Each of a servo motor's twelve teeth needs a cap at its rear end that keeps 55 turns of 0.475 mm wire, at 200 V and 120 °C, off the steel and holds the coil's two ends for soldering. With x from the motor's axis along the tooth and z outward from its end face, the tooth is 4.5 mm wide from x 19.9 to 25.5 and has a 1.1 mm hole at x 25.6; paper liners 0.18 mm thick stand out 1.4 mm along its flanks, the coil builds up 2.7 mm at the tip and 4.2 mm at the yoke, and a circuit board at z 7.2 to 8.4 meets two 0.8x7 mm pins on radius 18.5, 7.5° to either side. The room lies between radii 17 and 26.5, but outside radius 19 below z 1.25, and 1.2 million are needed a year.

The cap must stand a hot winding and the heat of soldering at its pins, in thin walls: glass-filled PPS, injection moulded over the two pins.

Its base is 1.5 mm thick, just over the 1.4 mm by which the liners stand out. The two edges that the wire bends over are rounded to 0.8 mm. With the base, the coil end reaches 4.2 mm above the steel at the tip and 5.7 mm at the yoke. The inner cheek is therefore 4.3 mm high. The outer one rises to 7.2 mm, where it also carries the circuit board.

The pins sit 2.2 mm deep in the inner cheek and end at z 9.1, 0.7 mm past the board. To put resin all round them, this cheek reaches in to radius 17.3, but only above the base; the base itself stops at radius 19.25. A 1 mm peg enters the tooth's 1.1 mm hole and places the cap. With 0.1 mm of play it doesn't grip, so the winder's clamp must keep the cap on the steel until the wire does.

The part in CadQuery (millimetres):

```python
"""Terminal insulator. The rear cap: its inner cheek is moulded over the two pins on which the winder starts and ends the coil."""

import math
import cadquery as cq

PIN_DRAFT = 3
FRAME_BORE = 56
TEETH = 12
HALF_PITCH = 180 / TEETH
STATOR_D, STATOR_BORE = FRAME_BORE + 0.09, 38  # the frame is shrunk on
TOOTH_W, TOOTH_NECK, TOOTH_ROOT = 4.5, 19.9, 25.5
TIP_R = 19.6
TIP_ANGLE = 11
YOKE_R = 25.6
PEG_AT = 25.6
PEG_D = 1
PEG_LEN = 1.5
INSULATOR_IN, INSULATOR_OUT, INSULATOR_BASE = 19.25, 26.2, 1.5
WIRE_BEND_R = 0.8  # on the two edges of the base that the wire is bent over
INNER_CHEEK = 4.3
BOARD_CHEEK = 7.2
INSULATOR_TIP_W, INSULATOR_YOKE_W, MOULD_DRAFT = 6.6, 11.6, 0.6
TERMINAL_IN, TERMINAL_W, TERMINAL_R = 17.3, 7.4, 18.5  # the rear inner cheek, and the circle of the terminal pins in it
TERMINAL_D = 0.8
TERMINAL_LEN = 7
TERMINAL_DEEP = 2.2
LINER_T = 0.18


def polar(r, angle):
    return (r * math.cos(math.radians(angle)), r * math.sin(math.radians(angle)))


def drafted(corners, z, length, angle):
    """A prism on clockwise corners at height z, whose sides lean in by angle."""
    lean = abs(length) * math.tan(math.radians(angle))
    up = cq.Vector(0, 0, 1)
    near = [cq.Vector(x, y, z) for x, y in corners]
    far = []
    for before, corner, after in zip(near[-1:] + near[:-1], near, near[1:] + near[:1]):
        m = (corner - before).normalized().cross(up)
        n = (after - corner).normalized().cross(up)
        far.append(corner + (m + n) * (lean / (1 + m.dot(n))) + up * length)
    loops = [near, far]
    for i in range(len(near)):
        loops.append([near[i - 1], near[i], far[i], far[i - 1]])
    faces = [cq.Face.makeFromWires(cq.Wire.makePolygon(loop, close=True)) for loop in loops]
    return cq.Workplane(obj=cq.Solid.makeSolid(cq.Shell.makeShell(faces)))


SLOT = [polar(TIP_R, TIP_ANGLE), (TOOTH_NECK, TOOTH_W / 2), (TOOTH_ROOT, TOOTH_W / 2), polar(YOKE_R, HALF_PITCH)]  # tip, neck, root and joint of one flank


def both_flanks(points):
    return [*points, *[(x, -y) for x, y in reversed(points)]]


TERMINALS = [polar(TERMINAL_R, side * HALF_PITCH / 2) for side in (-1, 1)]


def at_width(a, b, width):
    """Where the line through a and b lies half of width from the tooth's middle."""
    return (a[0] + (b[0] - a[0]) * (width / 2 - a[1]) / (b[1] - a[1]), width / 2)


def tip_flank(width, over=0):
    """The tooth's tip, out to width; over moves it toward the coil."""
    tip, neck = SLOT[:2]
    return [(x + over, y) for x, y in ((STATOR_BORE / 2 - 4, width / 2), at_width(neck, tip, width), neck)]


def yoke_flank(over=0):
    root, joint = SLOT[2:]
    return [(x - over, y) for x, y in (root, at_width(root, joint, INSULATOR_YOKE_W), (STATOR_D / 2, INSULATOR_YOKE_W / 2))]


def insulator_piece(flank, z, top, angle=0, inside=INSULATOR_IN):
    """A piece of the tooth's outline, cut back so that it clears the rotor inside it and the housing outside."""
    lean = (top - z) * math.tan(math.radians(angle))
    ring = (
        cq.Workplane("XZ")
        .polyline([(-inside, z), (-INSULATOR_OUT, z), (-INSULATOR_OUT + lean, top), (-inside - lean, top)])
        .close()
        .revolve(360, (0, 0, 0), (0, 1, 0))
    )
    return drafted(both_flanks(flank), z, top - z, angle).intersect(ring)


def wire_bed():
    """Where the mould's cavity reaches down between the cheeks, to round the edges under the wire."""
    (_, tip, neck), (root, back, _) = tip_flank(INSULATOR_TIP_W, LINER_T), yoke_flank(LINER_T)
    return drafted(both_flanks([neck, tip, back, root]), INSULATOR_BASE, -WIRE_BEND_R, PIN_DRAFT)


def end_cap(inside, width, outer_cheek):
    """Caps one end of a tooth; z = 0 lies on the core. The liners stand out beside its base, and two cheeks over them keep the coil end."""
    bed = (
        cq.Workplane("XY", origin=(TOOTH_NECK, 0, 0))
        .box(TOOTH_ROOT - TOOTH_NECK, TOOTH_W, INSULATOR_BASE, centered=(False, True, False))
        .edges("|X and >Z")
        .fillet(WIRE_BEND_R)
    )
    peg = cq.Workplane("XY").center(PEG_AT, 0).circle(PEG_D / 2).extrude(-PEG_LEN)
    return (
        insulator_piece(tip_flank(INSULATOR_TIP_W) + yoke_flank(), 0, INSULATOR_BASE)
        .cut(wire_bed())
        .union(bed)
        .union(insulator_piece(tip_flank(width, LINER_T), INSULATOR_BASE, INNER_CHEEK, MOULD_DRAFT, inside))
        .union(insulator_piece(yoke_flank(LINER_T), INSULATOR_BASE, outer_cheek, MOULD_DRAFT))
        .union(peg)
    )


def make_terminal_pin():
    """z = 0 is the end in the insulator."""
    return cq.Workplane("XY").circle(TERMINAL_D / 2).extrude(TERMINAL_LEN).edges("%CIRCLE").chamfer(TERMINAL_D / 4)


insulator = end_cap(TERMINAL_IN, TERMINAL_W, BOARD_CHEEK)
for x, y in TERMINALS:
    insulator = insulator.cut(make_terminal_pin().translate((x, y, INNER_CHEEK - TERMINAL_DEEP)))

result = insulator
```
